- Sprung bolt in a cabinet door's latch. It drops behind a fixed tooth and holds the door against its seal, 42 N.
- Datum: "out" is from the door frame's face, "up" from the latch's centre.
- Guide: 8.9 to 20.1 mm out, 15 mm deep; a shoulder 41.5 mm up ends the 6.5 mm lift.
- Tooth: crest 1 mm up, holding face 20.2 mm out. On closing it arrives from the frame side and must lift the bolt.
- Lever finger: 5 mm round end, centre 15 mm out and 22 mm up, entering from the outer side. It raises the bolt; a closing door must not move it.
- Light spring: 11.4 mm outside, 9.2 mm inside, presses down 35 mm up.
- Tappet: 9 mm diameter, 6 mm long, axis 14.5 mm out. It stands on the finger and must stay there while the door closes.
- Greased. 200 a year.

The tooth must lift the bolt, and the finger must lift it too, but neither may disturb the other. A 20° ramp on the frame side runs down to a tip 2.5 mm below the latch's centre. The tooth therefore lifts the bolt 3.5 mm and is then held over the same depth.

The finger works in a notch 14 mm high. At rest it touches the notch's top and has 9 mm free below, so a closing door leaves it alone. A 9.2 mm bore, 15 mm deep from the top, takes the tappet. It reaches 4.5 mm below the tappet's foot, more than the 3.5 mm lift.

The body is 11 x 14.6 mm, milled from stainless 304. The bore leaves walls of only 0.9 mm on two sides, so it is drilled while the block is solid. The light spring bears on the two thicker sides.

The part in CadQuery (millimetres):

```python
"""Latch bolt. Its guide, ramp and bore are greased with PTFE grease."""

from math import radians, tan
import cadquery as cq

RAMP = 20
MOVING_W = 14.6
CORNER = 3.2
BOLT_BACK = 9
BOLT_FRONT = 20
BOLT_TIP = -2.5
BOLT_TOP = 35
PIVOT = (28, 22)
FINGER = 13
FINGER_R = 2.5
TAPPET_BORE = 9.2
TAPPET_DEPTH = 15
FINGER_TOP = PIVOT[1] + FINGER_R
SPRING_X = (BOLT_BACK + BOLT_FRONT) / 2


def bolt_body():
    """The notch is longer than the finger, so the door slams shut without moving the lever."""
    spine, floor, land = PIVOT[0] - FINGER - 3.4, FINGER_TOP - 14, BOLT_FRONT - 1
    notch = [(spine, floor), (spine, FINGER_TOP)]
    return (
        cq.Workplane("XY")
        .polyline([(BOLT_BACK, BOLT_TIP + (land - BOLT_BACK) * tan(radians(RAMP))), (land, BOLT_TIP), (BOLT_FRONT, BOLT_TIP),
                   (BOLT_FRONT, floor), *notch, (BOLT_FRONT, FINGER_TOP), (BOLT_FRONT, BOLT_TOP), (BOLT_BACK, BOLT_TOP)])
        .close()
        .extrude(MOVING_W / 2, both=True)
        .edges("|Z").edges(">>X[1]").fillet(CORNER)
        .edges("|Z").edges(">Y").fillet(1.8)
    )


bore = (
    cq.Workplane("XY", origin=(SPRING_X, BOLT_TOP, 0))
    .polyline([(0, 0), (TAPPET_BORE / 2, 0), (TAPPET_BORE / 2, -TAPPET_DEPTH),
               (0, -TAPPET_DEPTH - 0.3 * TAPPET_BORE)])  # the drill's point
    .close()
    .revolve(360, (0, 0, 0), (0, 1, 0))
)

result = bolt_body().cut(bore)
```
